Inside the outer eye of a clutch lever, this liner carries a hardened 9.96 mm pin that pulls with up to 8 kN square to the lever's length and 5.2 kN at each stroke. The eye is 16 mm, bored to H6, through a head 16 mm thick with a soft steel wall, and the liner may not stand proud of either face; taking the eye's centre as datum, the pin shifts up to 0.35 mm each way along the lever, but must have only running clearance across it. It works in lining dust without fresh lubricant between overhauls, and 9,000 are fitted a year.

The pin must float in one direction and fit closely in the other, so the bore is oblong: 10 mm across the lever and 10.8 mm along it. That gives 0.4 mm of float each way, and the ends of the oblong hold a charge of paste.

The pin then bears on a flat flank. At 8 kN over 15.2 mm of length the peak contact pressure is about 1,950 MPa, which calls for hard steel. I turn the bush from 16MnCr5, case-harden it to 60 HRC and grind the outside and the oblong bore.

The outside is 16.04 mm, which at h5 leaves 0.02 to 0.04 mm of interference in the eye. A 15° lead, 0.8 mm long, starts it straight. At 15.8 mm long it sits 0.1 mm under each face.

CAD program (CadQuery, mm):

```python
"""Bush."""

import math
import cadquery as cq

HEAD_T = 16
PLATE_EYE_D = 16
EDGE = 0.3  # broken edges
BORE_D = 10
BUSH_D = PLATE_EYE_D + 0.04  # press fit, with 0.02 to 0.04 of interference
BUSH_L = HEAD_T - 0.2  # just under both faces
BUSH_LEAD = 0.8  # at 15 degrees
FLOAT = 0.4  # each way: the bore is oblong along the lever, since the plate moves straight and the eye on an arc


def tan(degrees):
    return math.tan(math.radians(degrees))


end_r = BUSH_D / 2 - BUSH_LEAD * tan(15)

bush = (
    cq.Workplane("XZ")
    .polyline([
        (0, -BUSH_L / 2),
        (end_r, -BUSH_L / 2),
        (BUSH_D / 2, -BUSH_L / 2 + BUSH_LEAD),
        (BUSH_D / 2, BUSH_L / 2 - BUSH_LEAD),
        (end_r, BUSH_L / 2),
        (0, BUSH_L / 2),
    ])
    .close()
    .revolve(360, (0, 0, 0), (0, 1, 0))
    .faces(">Z").workplane()
    .cskHole(BORE_D - 2 * EDGE, BORE_D + 2 * EDGE, 90)
    .faces("<Z").workplane()
    .cskHole(BORE_D - 2 * EDGE, BORE_D + 2 * EDGE, 90)
)

bore = cq.Workplane("XY").slot2D(2 * FLOAT + BORE_D, BORE_D).extrude(BUSH_L, both=True)

result = bush.cut(bore)
```
